- Frames the right half of a laser scanner's window in a robot's round skirt, from the middle of the front to the window's right end.
- Datum: the base's vertical axis, and the floor.
- Skirt: sheet 2 mm thick, 260 mm outside radius. Its opening runs from 196 to 274 mm high and ends 79° from the front.
- A shelf lies below the opening, its top at 196 mm, out to radius 254. A plate lies above it at 274 mm.
- The scanner, 62 mm in diameter, stands on the shelf 195 mm ahead of the axis and is 30 mm high. Nothing may cross its view within 70° of the front, seen from the axis.
- No load but knocks and hands. It must be flush with the skirt.
- 100 a year.

A curved frame whose section changes at its end would need a costly mould for 100 pieces, so it is printed in PA12 and painted like the skirt. It fills the sheet's opening, flush at radius 260, and reaches in to 248. It is bonded to the sheet's cut edges. The opening is 78 mm high, and so is the room between shelf and plate. A frame of 78 would leave no room for glue, paint or the print's error, about 0.3 in height and 1 over the 330 mm between its ends. So it runs from 196.3 to 273.7 mm high, and stops 0.6 short of the sheet's end and of the middle. The largest print then has 0.3 left in height and 0.2 in length for paint and glue; with 0.2 a side above and below it would have only 0.1 in height, which the paint alone can take up. A glue that fills gaps takes up the rest. The left half is asked to stop 0.6 short of the middle too, which makes the seam there 1.2 wide.

The sill is low, 2.7 mm at the skin and 4.7 inside, so the scanner looks out just above its shelf. The brow slopes from 272 mm at the skin down to 252 inside, still 26 above the scanner's top. The clear opening ends at 75° inside and about 76.4° outside, with rounded corners. The program's 77° is set out on a flat plane that touches the skin at 68°, and the skin curves away from it.

The opening runs straight for the last 2 mm at its inner edge. Without that land the brow would end in an edge of about 30°, which chips in nylon and is sharp to a hand.

CAD program (build123d, mm):

```python
"""Right window surround."""

import math
from build123d import *

BASE_R = 260
WINDOW_Z, WINDOW_ANGLE, WINDOW_END, WINDOW_R = (196.3, 273.7), 79, 68, 248  # the surround of the scanner window, 0.3 clear of the sheet above and below
WINDOW_OUTER, WINDOW_INNER = (199, 272, 77), (201, 252, 75)  # its opening at the skin and inside: from, to, half angle
WINDOW_LAND = 2  # the opening runs straight for so far at its inner edge
WINDOW_GAP = math.degrees(0.6 / BASE_R)  # each end stops so far short: 0.6 at the skin, for glue, paint and the print's error


def facing(origin, out, x=None):
    """A place whose z points out of the material."""
    return Plane(origin, x_dir=x or ((0, 1, 0) if out[0] else (1, 0, 0)), z_dir=out).location


def oval(x0, x1, half, r0, r1):
    """A section with corner radius r0 at x0 and r1 at x1: anything from a circle to a rounded rectangle."""
    r0, r1 = (min(r, half - 0.5, (x1 - x0) * r / (r0 + r1) - 0.5) for r in (r0, r1))
    p = [(x0 + r0, -half), (x1 - r1, -half), (x1, r1 - half), (x1, half - r1), (x1 - r1, half), (x0 + r0, half), (x0, half - r0), (x0, r0 - half)]
    edges = []
    with BuildLine():
        for k, r in zip((0, 2, 4, 6), (r1, r1, r0, r0)):
            edges += [Line(p[k], p[k + 1]), RadiusArc(p[k + 1], p[(k + 2) % 8], -r)]
    return Face(Wire(edges))


def azimuth(angle):
    """Turns -y, the front, round to that angle."""
    return Rot(0, 0, angle)


def sector(r0, r1, z, start, end):
    """Part of a ring, between two angles from the front."""
    with BuildPart() as part:
        with BuildSketch(Plane.XZ.rotated((0, 0, start - 90))):
            Polygon((r0, z[0]), (r1, z[0]), (r1, z[1]), (r0, z[1]), align=None)
        revolve(axis=Axis.Z, revolution_arc=end - start)
    return part.part


def make_left_window_surround():
    """Half of the frame round the scanner's window: a sloping brow, a sill, and a rounded end."""
    (low, high, wide), (sill, brow, narrow), land = WINDOW_OUTER, WINDOW_INNER, WINDOW_R + WINDOW_LAND
    inner, outer = (r * math.sin(math.radians(angle - WINDOW_END)) for r, angle in ((WINDOW_R, narrow), (BASE_R, wide)))
    opening = [(WINDOW_R - 6, sill, brow, inner, 12), (land, sill, brow, inner, 12), (BASE_R, low, high, outer, 16)]  # radius, from, to, the end's reach and corner radius
    with BuildPart() as part:
        add(sector(WINDOW_R, BASE_R, WINDOW_Z, WINDOW_END, WINDOW_ANGLE - WINDOW_GAP))
        loft([azimuth(WINDOW_END) * facing((0, -r, (z0 + z1) / 2), (0, -1, 0)) * oval(-8, reach, (z1 - z0) / 2, 1, corner) for r, z0, z1, reach, corner in opening], ruled=True, mode=Mode.SUBTRACT)
        with BuildSketch(Plane.XZ.rotated((0, 0, WINDOW_GAP - 90))):
            Polygon((WINDOW_R, WINDOW_Z[0]), (BASE_R, WINDOW_Z[0]), (BASE_R, low), (land, sill), (WINDOW_R, sill), align=None)
            Polygon((WINDOW_R, brow), (land, brow), (BASE_R, high), (BASE_R, WINDOW_Z[1]), (WINDOW_R, WINDOW_Z[1]), align=None)
        revolve(axis=Axis.Z, revolution_arc=WINDOW_END - WINDOW_GAP)
    return part.part


with BuildPart() as part:
    add(make_left_window_surround())
    mirror(about=Plane.YZ, mode=Mode.REPLACE)

result = part.part
```
